We need the fixed body of an electric linear slide, 626 mm long, 5,000 a year. Heights are from the plate under it, widths from the mid-line, lengths from the motor end.

- Two hardened rails, 5.8 wide and 3 thick with 0.8 mm bevels at the face, look inward. Their faces are at ±20.5, their middles 14.5 high. Each takes 441 N upward or downward and as much outward, over 70 mm.
- The slider between them reaches down to 10.2 and out to ±19.5, or ±18.3 above a height of 18.8.
- Side covers 1.8 thick stand outside, outer faces at ±29, lower edges 24.2 high.
- End castings: M4 screws at (±23, 21.5) and (±19, 6). The motor end also has 3 mm pins at (±11, 5).
- Plate: M5 screws from below at ±13, every 100 mm from 40 to 540; 4 mm pins on the mid-line at 40 and 520.

Indoors, with paper dust.

Everything along the base is constant except holes, so it is extruded in 6063-T6 as a U, 58 mm wide and 27 mm high. The seating face is milled, then both rail seats from it, and the piece is anodised.

Each seat closes over the rail's bevels and so holds it without screws. It is drawn closed, but must be milled open, 5.82 mm wide, with a rib 0.3 mm high and 1.07 mm wide along each edge. After anodising the rail is laid in and the ribs are rolled down on its bevels, which they just fill: 0.3 × 1.07 = 0.8² / 2 = 0.32 mm². Behind the seat stands 5.5 mm of wall. Upward and outward load both bend it at the seat's lower edge, with levers of about 6 and 2.9 mm: 441 × 8.9 / (70 × 5.5² / 6) = 11 MPa.

The floor is 9.5 mm thick, which gives the M5 screws their thread and leaves 0.7 mm under the slider. A lip at ±19 clears the slider by 0.7 mm sideways and 0.5 mm in height. The outer 2 mm of each wall stops at 24 mm, as a ledge under the side cover.

The pin at 40 has a round hole. The one at 520 has a slot 6 mm long, so the pins' distance may vary. Counterbored holes beside the M5 threads also let the base be screwed down from inside with M4.

The part in build123d (millimetres):

```python
"""Base."""

from build123d import *

BACK = (0, -1, 0)
FORTH = (0, 1, 0)
DOWN = (0, 0, -1)
UP = (0, 0, 1)
SIDES = (-1, 1)
PITCH = {2: 0.4, 2.5: 0.45, 3: 0.5, 4: 0.7, 5: 0.8}  # ISO metric coarse threads
CLEAR = {2: 2.4, 2.5: 2.9, 3: 3.4, 4: 4.5, 5: 5.5}  # their clearance holes
LEAD_IN = 0.3
TIGHT = 0.03  # a reamed hole is so much smaller than the pin that is pressed into it
BODY_W = 58
BASE_L = 626
ROW_X, ROW_H = 20, 14.5
RAIL_T, RAIL_W, RAIL_BEVEL = 3, 5.8, 0.8
RAIL_GAP = 0.5  # from a rail's face to the middle of the balls
FLOOR_H, GUTTER_H, GUTTER_W = 9.5, 7.2, 12
LIP_X, LIP_H = 19, 19.3
LEDGE_H, WALL_X, WALL_H = 24, 27, 27  # rebate for the side covers
RELIEF_X, RELIEF_H, FOOT_BEVEL = (19, 24), 0.5, 0.6
FOOT_X, FOOT_PITCH = 13, 100
FOOT_TAPS = [(s * FOOT_X, 40 + k * FOOT_PITCH) for k in range(6) for s in SIDES]
FOOT_BORES = [(x, y - 15) for x, y in FOOT_TAPS]
FOOT_BORE = (8, 4.5)  # counterbores for M4, from inside
FOOT_DOWELS = [(0, FOOT_TAPS[0][1]), (0, FOOT_TAPS[-1][1])]
FOOT_DOWEL = (4, 5)  # diameter, depth
FOOT_SLOT_Y, FOOT_SLOT_L = FOOT_TAPS[-1][1] - 20, 6
END_SCREWS = [(s * x, h) for x, h in ((23, 21.5), (19, 6)) for s in SIDES]  # M4
END_TAP = 11
END_DOWELS = [(s * 11, 5) for s in SIDES]
PIN_D, PIN_DEPTH = 3, 4.5
PIN_TIGHT = PIN_D - TIGHT


def across(y):
    """The plane of a cross-section at y: sketch x is x, sketch y is height."""
    return Plane.XZ.offset(-y)


def mirrored(half):
    """A whole outline from its right half, given from the bottom up."""
    return half + [(-p[0], *p[1:]) for p in half[::-1]]


def figure(corners):
    """A sketch from corners (x, y) or (x, y, radius)."""
    with BuildSketch() as sketch:
        with BuildLine():
            FilletPolyline([p[:2] for p in corners], radius=[p[2] if len(p) > 2 else 0 for p in corners], close=True)
        make_face()
    face = sketch.face()
    return face if face.normal_at().Z > 0 else -face


def prism(plane, corners, amount, way, taper=0, mode=Mode.ADD):
    """Extrudes an outline on a plane along way, drawn in by taper degrees."""
    face = plane * (corners if isinstance(corners, Face) else figure(corners))
    face = face if face.normal_at().dot(Vector(way)) > 0 else -face
    return extrude(face, amount, taper=taper, mode=mode)


def turned(points, way, profile, mode=Mode.ADD):
    """Revolves a profile of (diameter, depth) about way, at each point."""
    corners = [(0, 0, profile[0][1]), *((d / 2, 0, z) for d, z in profile), (0, 0, profile[-1][1])]
    solid = Solid.revolve(Face(Wire.make_polygon(corners)), 360, Axis.Z)
    add([Plane(p, z_dir=way) * solid for p in points], mode=mode)


def holes(points, way, d, depth, lead=0, bore=None):
    """Holes from each point along way, with a lead-in chamfer or a counterbore (diameter, depth)."""
    mouth = [(bore[0], 0), bore, (d, bore[1])] if bore else [(d + 2 * lead, 0), (d, lead)] if lead else [(d, 0)]
    turned(points, way, [*mouth, (d, depth)], Mode.SUBTRACT)


def tapped(points, way, m, depth):
    """Blind threads, with the tap drill's run-out under them."""
    core, run = m - PITCH[m], 2 * PITCH[m]
    turned(points, way, [(m, 0), (m, depth), (core, depth), (core, depth + run)], Mode.SUBTRACT)


def at_y(y, points):
    return [(x, y, h) for x, h in points]


def at_z(z, points):
    return [(x, y, z) for x, y in points]


RAIL_SECTION = mirrored([(RAIL_W / 2, 0), (RAIL_W / 2, RAIL_T - RAIL_BEVEL), (RAIL_W / 2 - RAIL_BEVEL, RAIL_T)])
RAIL_FACE_X = ROW_X + RAIL_GAP
CLOSED_SEAT = [(RAIL_FACE_X + RAIL_T - t, ROW_H + w) for w, t in RAIL_SECTION[2::-1] + RAIL_SECTION[:2:-1]]


def base_section(seat=CLOSED_SEAT, stock=0):
    """The finished section, its seats as rolled down on the rails; stock would add metal on the seating face."""
    half = BODY_W / 2
    return mirrored([(RELIEF_X[0] - stock, -stock), (RELIEF_X[0] + RELIEF_H, RELIEF_H), (RELIEF_X[1] - RELIEF_H, RELIEF_H), (RELIEF_X[1] + stock, -stock), (half - FOOT_BEVEL - stock, -stock), (half, FOOT_BEVEL),
                     (half, LEDGE_H, 0.5), (WALL_X, LEDGE_H), (WALL_X, WALL_H, 0.8), (LIP_X, WALL_H, 1), (LIP_X, LIP_H, 0.5), (RAIL_FACE_X, LIP_H), *seat,
                     (RAIL_FACE_X, FLOOR_H), (GUTTER_W / 2 + 1, FLOOR_H, 1), (GUTTER_W / 2, GUTTER_H, 1)])


seat = CLOSED_SEAT

with BuildPart() as base:
    prism(across(0), base_section(seat), BASE_L, FORTH)
    # Seating face: M5 pairs at 100 pitch, two 4 H7 holes and a slot
    holes(at_z(0, FOOT_TAPS), UP, 5, FLOOR_H)
    holes(at_z(FLOOR_H, FOOT_BORES), DOWN, CLEAR[4], FLOOR_H, bore=FOOT_BORE)
    holes(at_z(0, FOOT_DOWELS), UP, *FOOT_DOWEL, lead=LEAD_IN)
    with BuildSketch():
        with Locations((0, FOOT_SLOT_Y)):
            SlotOverall(FOOT_SLOT_L, FOOT_DOWEL[0], rotation=90)
    extrude(amount=FOOT_DOWEL[1], mode=Mode.SUBTRACT)
    tapped(at_y(0, END_SCREWS), FORTH, 4, END_TAP)
    tapped(at_y(BASE_L, END_SCREWS), BACK, 4, END_TAP)
    holes(at_y(0, END_DOWELS), FORTH, PIN_TIGHT, PIN_DEPTH, lead=LEAD_IN)

result = base.part
```
